Wanted: the clockwise propeller, seen from above, for a toy quadcopter that has two of them and two of the other hand, so 200,000 a year. It should lift 27 g at 5,500 rpm for about 2.5 mN·m and reach 7,100 rpm. It sits on a plastic peg whose top is the datum: 3.5 mm across there, 3.9 mm at 19.3 mm below, with a drive flat over the top 4.5 mm, 1.27 mm from the axis at the top and 1.35 mm at its foot, and a hole for a 1.4 x 5 mm screw with a 2.7 mm head. A fixed tower round the peg ends 14 mm below the datum, and a motor cap 12 mm from the axis ends 9.6 mm below it. Neighbouring rotors stand 120 mm apart. Children fly it into furniture.

Lift for little torque wants all the disc there is. Rotors 120 mm apart allow a 114 mm propeller with 6 mm between tips.

The two blades are widest near the root, about 17 mm at 12.5 mm radius, and narrow to 10 mm at the tip. Their angle falls from about 21 to 11 degrees, because the tip moves faster. Sections are cambered and 1.2 to 0.85 mm thick, with 0.7 mm edges and rounded tips, which hurt less and fill well. I choose polypropylene because it bends in a crash. Spinning hardly loads it: the tip runs at 42 m/s, which gives less than 1 MPa at the root.

The hub reaches 13.5 mm down the peg with 0.06 mm of play all round and stops 0.5 mm above the tower. A matching flat inside drives it. The screw's head is sunk in a 3 mm recess and clamps a 1 mm floor on the peg's top.

CAD program (build123d, mm):

```python
"""Propeller A, the clockwise one. z = 0 is its crown on the rotor's axis, 4 mm above the peg's top; z points up.
TUBE_TOP, ADAPTOR_Z, ADAPTOR_TOP and PROP_TOP are heights in the craft, from the seam between its shells. The adaptor is the peg."""

import math
from build123d import *

DRAFT = 1
SMALL_SCREW = dict(d=1.4, head=2.7, high=1.16, pilot=1.1, clear=1.6, boss=3.0, bore=3.0)
END_FLOAT = 0.1  # the peg's foot stands this far above the fixed tube round its shaft
TUBE_TOP = 9.6
ADAPTOR_Z, ADAPTOR_TOP, ADAPTOR_D, ADAPTOR_TOP_D, ADAPTOR_FLAT, ADAPTOR_FLAT_L = TUBE_TOP + END_FLOAT, 29, 3.9, 3.5, 1.35, 4.5
PROP_TOP, PROP_R = 33, 57
PROP_PLAN = [(4, -6), (PROP_R, -5), (PROP_R, 4.8), (12.5, 10.8), (5, 5.2)]  # one blade, leading edge first
PROP_TIP_ROUND = 4
BLADE_ROWS = [(0, 0, 0, 10, 1.5, 6.6), (6, 0.6, 0.18, 15, 1.4, 9), (13, 1.5, 0.28, 24, 1.2, 11.6), (33, 1.8, 0.25, 22, 1.0, 8.8), (58, 1.8, 0.2, 20, 0.85, 5.6)]
BLADE_EDGE, BLADE_STEP = 0.7, BLADE_ROWS[-1][0] / 16
HUB_D, HUB_END_D, HUB_L, HUB_RECESS_D, HUB_RECESS, HUB_PLAY = 5.8, 5.4, 17.5, 3.3, 3, 0.06
UP = (Align.CENTER, Align.CENTER, Align.MIN)


def between(rows, x):
    """The row at x, on a smooth curve through the given rows."""
    k = max(0, min(len(rows) - 2, sum(r[0] <= x for r in rows) - 1))

    def slope(i, j):
        a, b, c = rows[max(i - 1, 0)], rows[i], rows[min(i + 1, len(rows) - 1)]
        if a is b or b is c:
            return (c[j] - a[j]) / (c[0] - a[0])
        return ((b[j] - a[j]) / (b[0] - a[0]) * (c[0] - b[0]) + (c[j] - b[j]) / (c[0] - b[0]) * (b[0] - a[0])) / (c[0] - a[0])

    a, b = rows[k], rows[k + 1]
    h = b[0] - a[0]
    t = (x - a[0]) / h
    return [(1 + 2 * t) * (1 - t) ** 2 * a[j] + t * (1 - t) ** 2 * h * slope(k, j) + t * t * (3 - 2 * t) * b[j] + t * t * (t - 1) * h * slope(k + 1, j) for j in range(1, len(a))]


def post(d, z0, z1, draft=DRAFT):
    """A round boss or hole from z0, where it is d across, widening by its draft toward z1."""
    far = d + 2 * abs(z1 - z0) * math.tan(math.radians(draft))
    with BuildPart() as part:
        with Locations((0, 0, min(z0, z1))):
            if draft:
                Cone(*((d / 2, far / 2) if z0 < z1 else (far / 2, d / 2)), abs(z1 - z0), align=UP)
            else:
                Cylinder(d / 2, abs(z1 - z0), align=UP)
    return part.part


def slab(x0, x1, y0, y1, z0, z1, draft=0):
    """A rib, tab or pocket of that plan at z0, widening by its draft toward z1."""
    grow = 2 * abs(z1 - z0) * math.tan(math.radians(draft))
    with BuildPart() as part:
        for z, more in ((z0, 0), (z1, grow)):
            with BuildSketch(Plane.XY.offset(z)):
                with Locations(((x0 + x1) / 2, (y0 + y1) / 2)):
                    Rectangle(abs(x1 - x0) + more, abs(y1 - y0) + more)
            if not draft:
                extrude(amount=z1 - z0)
                break
        else:
            loft(ruled=True)
    return part.part


def adaptor_body(play):
    """The tapered peg with its drive flat that the propeller sits on."""
    length = ADAPTOR_TOP - ADAPTOR_Z
    with BuildPart() as peg:
        Cone(ADAPTOR_D / 2 + play, ADAPTOR_TOP_D / 2 + play, length, align=UP)
        add(slab(ADAPTOR_FLAT + play, ADAPTOR_D, -ADAPTOR_D, ADAPTOR_D, length - ADAPTOR_FLAT_L - 4 * play + (0.6 if play else 0), length, DRAFT), mode=Mode.SUBTRACT)
    return peg.part


def blade_section(x, hand):
    """(y, top, thickness) across the propeller at x. hand: 1 turns clockwise (A), -1 anticlockwise (B)."""
    rows = [(-BLADE_ROWS[1][0], BLADE_ROWS[1][1], -BLADE_ROWS[1][2], *BLADE_ROWS[1][3:]), *BLADE_ROWS]
    fall, slope, camber, thick, trail = between(rows, abs(x))
    lead, way = -BLADE_ROWS[0][-1], hand * (1 if x >= 0 else -1)
    across = [(lead + (trail - lead) * i / 6, BLADE_EDGE + (thick - BLADE_EDGE) * math.sin(math.pi * i / 6)) for i in range(7)]
    return sorted((way * y, -fall - slope * y - y * y / (2 * camber), t) for y, t in across)


hand = 1

with BuildPart() as plan:
    with BuildSketch(Plane.XY.offset(-HUB_L)) as outline:
        with BuildLine():
            Polyline(*[(way * x, way * hand * y) for way in (1, -1) for x, y in PROP_PLAN], close=True)
        make_face()
        fillet([v for v in outline.vertices() if abs(v.X) > PROP_R - 1], PROP_TIP_ROUND)
        fillet([v for v in outline.vertices() if abs(v.X) < PROP_R / 2], 2)
    extrude(amount=HUB_L + 2, dir=(0, 0, 1))
with BuildPart() as prop:
    for k in range(-16, 17):
        x = k * BLADE_STEP
        top, under = ([Vector(x, y, z - part * t) for y, z, t in blade_section(x, hand)] for part in (0, 1))
        add(Face(Wire([*(Edge.make_spline(side, parameters=list(range(7))) for side in (top, under)), *(Edge.make_line(top[i], under[i]) for i in (0, -1))])))
    loft()
    add(plan.part, mode=Mode.INTERSECT)
    with Locations((0, 0, -HUB_L)):
        Cone(HUB_END_D / 2, HUB_D / 2, HUB_L - 1.15, align=UP)
    with Locations((0, 0, ADAPTOR_Z - PROP_TOP)):
        add(adaptor_body(HUB_PLAY), mode=Mode.SUBTRACT)
    with Locations((0, 0, -HUB_L)):
        Cone(ADAPTOR_D / 2 + 0.2, ADAPTOR_D / 2 - 0.2, 0.6, align=UP, mode=Mode.SUBTRACT)
    add(post(HUB_RECESS_D, -HUB_RECESS, 1), mode=Mode.SUBTRACT)
    Hole(SMALL_SCREW["clear"] / 2, HUB_L)

result = prop.part
```
